Behind a hardened stop button in a small air piston, this pad must hold the button out against its snap ring and cushion each arrival. It lies in a 10 mm pocket whose flat floor is 8.2 mm across, under the button's 9.85 mm flat face, with 2.7 mm between them when the button is on its ring; that gap comes from two lengths, each held to ±0.04 mm. The resting load is up to 273 N, slightly off centre, and must not move the button even after years under load, a blow of 0.061 J must be taken in well under the 0.45 mm that the button stands out, and 1,200 are needed a year among traces of grease.

The pad has to be a stiff spring in a very short space, so I use TPU of 95 Shore A, turned and sliced from rod. A plain disc is enough, and no mould is needed.

It is 8.2 mm across, matching the flat floor, and 3.25 thick. Fitting squeezes it by 0.55 mm, which I estimate gives about 660 N new and 470 N once relaxed. Pressed off centre, the button then tips at about 374 N, above the 273 N at rest, and at about 374 × 0.43 / 0.55 = 292 N when the tolerances together take 0.12 mm off the squeeze. The relaxed force needs a test.

On the relaxed pad the blow takes about 0.1 mm more: 0.104 mm at a mean of 590 N is 0.061 J.

Rubber changes shape but hardly volume, so the squeezed pad swells to 8.2 × √(3.25 / 2.7) = 9.0 mm and stays free of the 10 mm wall. Thickness is held to ±0.04 mm, because 0.1 mm of squeeze is worth over 100 N. Even so, a pad 3.2 mm thick is too thin: with its thickness and the gap's two lengths all at their limits, the squeeze falls to 0.38 mm, and the relaxed button tips at about 374 × 0.38 / 0.55 = 258 N, 15 N short of the load at rest. Hence the 3.25 mm.

The model, in build123d:

```python
"""Bumper pad. Free; the button squeezes it by about a sixth."""

from build123d import *

PAD = (8.2, 3.25)  # diameter, free thickness

with BuildPart() as pad:
    with BuildSketch():
        Circle(PAD[0] / 2)
    extrude(amount=PAD[1])

result = pad.part
```
